- Holds the bearing at the foot of a wafer robot's turning lift shaft. The carriage lifts the shaft through it but must not push it sideways: their guides may stray an estimated 0.4 mm from each other.
- Datum: top face of a greased stainless plate under the part, on the shaft's axis; z up.
- Plate: bore 21 mm.
- Carriage pocket round the part: 29.5 mm across, roof at z 9.6 with an 18.5 mm hole.
- Bearing: 12 × 24 × 6 mm, underside at z 2. A spacer 16 mm across turns below its inner ring.
- Wave spring between the bearing's outer ring and the roof: 20 × 23.8 mm, 1.6 mm high, 34 N.
- Load: 13 N from shaft, head and loaded blades, and the spring, 47 N in all, downward.
- Motion: slow sideways shifts under load.
- Quantity: 60 a year.

The cup has to slide sideways under load without seizing, so it is turned from phosphor bronze, which runs well on greased stainless steel. The load is light: 47 N on its 28 / 21 mm ring face, 269 mm², is 0.2 MPa.

An outside diameter of 28 mm leaves 0.75 mm each way in the pocket, nearly twice the expected 0.4 mm. With the 24 mm bearing seat, bored to H7, that makes a wall of 2 mm.

The bearing's outer ring stands on a lip 2 mm thick. Its 21 mm bore gives the ring a 1.5 mm shoulder and clears the turning spacer by 2.5 mm.

The cup is 9 mm high. The rim rises 1 mm past the bearing and keeps the spring centred on its ring, but ends 0.6 mm below the roof. The spring, not the rim, therefore takes up the end play. Outside, seat and lip are turned in one chucking, which keeps the bearing true to the cup.

CAD program (CadQuery, mm):

```python
"""Foot cup."""

import cadquery as cq

LEAD_IN = 0.5
FOOT_BEARING = (12, 24, 6)
FOOT_CUP_D = 28
FOOT_CUP_H = 9
FOOT_LIP_D = 21
FOOT_LIP_T = 2

cup = (
    cq.Workplane("XY")
    .circle(FOOT_CUP_D / 2)
    .extrude(FOOT_CUP_H)
    .faces(">Z")
    .workplane()
    .cboreHole(FOOT_LIP_D, FOOT_BEARING[1], FOOT_CUP_H - FOOT_LIP_T)
)

# a lead-in at the mouth of the seat
cup = cup.faces(">Z").edges(cq.selectors.RadiusNthSelector(0)).chamfer(LEAD_IN)

result = cup
```
